A hand-pumped workshop press of 96 kg stands on two of these, one along the outer face of each post. Measure from the floor and the middle of that face.

- The post's face is 101.6 mm wide, with two 11 mm holes 25 mm up, 21 mm to the front and rear of the middle.
- Two flat braces, 30 mm wide, slope down from the post. Each is held 218 mm to the front or rear, 25 mm up, and its end reaches down to 5 mm above the floor.
- Customers fix the press down with M10 floor anchors.

The user may pull level on the raised handle with 450 N, 1.55 m up, towards the front. The press may take up 660 mm from front to rear, and a foot may stand out 77 mm from its post. Workshops are damp. We need 6,000 feet a year.

The foot has to meet an upright post and a flat floor, so it is a length of 38.1 x 38.1 x 4 mm angle in S235. It is sawn, drilled and powder coated.

The upright leg has four 11 mm holes, 25 mm up, for the post and the braces. The floor leg passes just under the brace ends. The corner between the legs does not clear them: rolled angle of this size has a root radius of about 5 to 6 mm, which reaches up to 10 mm above the floor. Bolted straight to the upright leg, the brace ends, 5 mm up, would ride on it and stand about 2 mm off. So the braces' designer is asked for a packing washer 4 mm thick and 25 mm across between each brace and the upright leg, and for 4 mm more packing at its post end, which keeps the brace straight. The model doesn't have any of this packing yet. The washer reaches down to 12.5 mm above the floor, clear of the root. The bolts stay as they are: with washer and nut, the parts take up 21.4 mm of the 25 mm bolts at the foot and 26.2 mm of the 30 mm bolts at the post.

At 595 mm long it fits the 660 mm limit. Standing free, the press would tip at 96 kg x 9.81 x 0.2975 m / 1.55 m = 181 N. Holding 450 N that way needs feet nearly 1.5 m long, so the floor leg has an 11 mm anchor hole 265 mm either side of the middle. That pull loads one anchor per foot with about 370 N: (698 - 280) N m / 0.5625 m / 2.

The anchor holes lie 17 mm from the upright leg, so a 20 mm washer sits flat. Both ends are cut at 36°.

CAD program (CadQuery, mm):

```python
"""Foot."""

import math

import cadquery as cq

M10_HOLE = 11
FOOT_L, FOOT_W, FOOT_WALL, FOOT_SLOPE = 595, 38.1, 4, 36
ROOT_R = 6  # as rolled; the braces need 4 mm of packing off the upright leg to clear it
FOOT_BOLT_Y = 21
FOOT_BOLT_Z = 25
BRACE_Y = 218
ANCHOR_X, ANCHOR_Y = 21, 265  # for M10 floor anchors


def angle(width, wall, root_r, length):
    return (
        cq.Workplane("XZ")
        .polyline(
            [(0, 0), (width, 0), (width, wall), (wall, wall), (wall, width), (0, width)]
        )
        .close()
        .extrude(length / 2, both=True)
        .edges(cq.selectors.NearestToPointSelector((wall, 0, wall)))
        .fillet(root_r)
    )


FOOT_HOLES = [-BRACE_Y, -FOOT_BOLT_Y, FOOT_BOLT_Y, BRACE_Y]
ANCHOR_HOLES = [(ANCHOR_X, -ANCHOR_Y), (ANCHOR_X, ANCHOR_Y)]

top_y = FOOT_L / 2 - FOOT_W * math.tan(math.radians(FOOT_SLOPE))
side = (
    cq.Workplane("YZ")
    .polyline([(-FOOT_L / 2, 0), (FOOT_L / 2, 0), (top_y, FOOT_W), (-top_y, FOOT_W)])
    .close()
    .pushPoints([(y, FOOT_BOLT_Z) for y in FOOT_HOLES])
    .circle(M10_HOLE / 2)
    .extrude(FOOT_W)
)
anchors = (
    cq.Workplane("XY")
    .pushPoints(ANCHOR_HOLES)
    .circle(M10_HOLE / 2)
    .extrude(FOOT_WALL)
)

result = angle(FOOT_W, FOOT_WALL, ROOT_R, FOOT_L).intersect(side).cut(anchors)
```
